Four posts form the tower of a hotel robot, and their tops need tying together by a deck that also carries the top cover and a small computer. With the origin on the floor under the robot's middle, y rearward and millimetres throughout, the posts end at z 916 with M8 threads at (±174, -145) and (±174, 190). Plastic side covers have tongues with inner faces at x ±199, to be held at y ±100, z 906. The top cover is fixed from below at (±120, 222) and hooks in at (±170, -185) by a 14 mm forward slide; each hook is an 8.4 mm stem with a 20 mm washer. The computer needs M3 fixings at (±50, 90) and (±50, 170), and its cables rise at (-70, 217) through a 20 mm grommet. A compartment's face stands at y -230. Weight matters this high up. Make 3,000 a year.

Weight at the top costs stability, so this is 2 mm 5052-H32, laser-cut with two bends. Four M8 screws join it to the posts, and the flat sheet keeps their tops square.

The flat part is 384 × 462 mm with 60 mm corners; its flanges widen it to 398. It starts at y -226, which clears the compartment's face by 4 mm.

On each side a flange 240 mm long bends down to z 898, with its outer face at x ±199. The covers' tongues lie flat against it and are screwed into clinch nuts.

The hooks pass through keyholes. The washer drops through a 21 mm round end, and the stem then slides forward in a 9 mm slot until the washer is held below the sheet. The cover's front is thus fixed without screws that nobody could reach. Two plain holes at the rear take the screws that stop it sliding back.

The model, in CadQuery:

```python
"""Head deck."""

import cadquery as cq

SIDES = (1, -1)
HALF_W = 210
HALF_L = 245
CAP_FOOT = 898
SIDE_DEEP = 11
TONGUE_Y = 100
TONGUE_W = 40
SIDE_SCREW_Z = 906
CAP_SCREWS = [(s * 120, 222) for s in SIDES]
CAP_HOOKS, CAP_SLIDE = [(s * 170, -185) for s in SIDES], 14  # in keyholes of the head deck
SHEET = 2
HEAD_DECK_Z = 916
PLATE_X = 162
POST = 20
POST_X, POST_Y = PLATE_X + SHEET + POST / 2, (-145, 190)
HEAD_TRUNK = (-70, 217)
GROMMET_PLAY = 0.2
HEAD_UNIT_Y = 130
HEAD_UNIT_PITCH = (100, 80)
CLEAR = {3: 3.4, 3.5: 4, 4: 4.5, 5: 5.5, 6: 6.6, 8: 9}
CLINCH = {3: (4.2, 6.3, 1.5), 4: (5.4, 7.9, 2), 5: (6.4, 8.7, 2), 6: (8.7, 11, 4)}  # self-clinching nuts: shank, body, height
INSERT_BOSS = 8.4

TONGUE_X = HALF_W - SIDE_DEEP
POST_TOPS = [(s * POST_X, y) for s in SIDES for y in POST_Y]
WASHER = (5.3, 20, 1.2)


def block(half_width, top, radius):
    """Block as long as the tongues' span, from their foot to the top, with rounded upper edges."""
    return (
        cq.Workplane("XY", origin=(0, 0, CAP_FOOT))
        .box(2 * half_width, 2 * TONGUE_Y + TONGUE_W, top - CAP_FOOT, centered=(True, True, False))
        .edges("|Y and >Z")
        .fillet(radius)
    )


plate = (
    cq.Workplane("XY", origin=(0, 5, HEAD_DECK_Z))
    .rect(2 * TONGUE_X - 14, 2 * HALF_L - 28)
    .extrude(SHEET)
    .edges("|Z")
    .fillet(60)
)
folded = block(TONGUE_X, HEAD_DECK_Z + SHEET, 2 * SHEET).cut(block(TONGUE_X - SHEET, HEAD_DECK_Z, SHEET))
side_holes = (
    cq.Workplane("YZ", origin=(-HALF_W, 0, 0))
    .pushPoints([(s * TONGUE_Y, SIDE_SCREW_Z) for s in SIDES])
    .circle(CLINCH[4][0] / 2)
    .extrude(2 * HALF_W)
)

deck = (
    plate.union(folded)
    .cut(side_holes)
    .copyWorkplane(cq.Workplane("XY", origin=(0, 0, HEAD_DECK_Z)))
    .pushPoints([(x, y + CAP_SLIDE / 2) for x, y in CAP_HOOKS])
    .slot2D(CAP_SLIDE + 1 + INSERT_BOSS + 0.6, INSERT_BOSS + 0.6, 90)
    .cutBlind(SHEET)
    .pushPoints([(x, y + CAP_SLIDE) for x, y in CAP_HOOKS])
    .circle(WASHER[1] / 2 + 0.5)
    .cutBlind(SHEET)
    .pushPoints(POST_TOPS)
    .circle(CLEAR[8] / 2)
    .cutBlind(SHEET)
    .pushPoints(CAP_SCREWS)
    .circle(CLEAR[4] / 2)
    .cutBlind(SHEET)
    .pushPoints([HEAD_TRUNK])
    .circle((20 + GROMMET_PLAY) / 2)
    .cutBlind(SHEET)
    .copyWorkplane(cq.Workplane("XY", origin=(0, HEAD_UNIT_Y, HEAD_DECK_Z)))
    .rarray(*HEAD_UNIT_PITCH, 2, 2)
    .circle(CLINCH[3][0] / 2)
    .cutBlind(SHEET)
)

result = deck
```
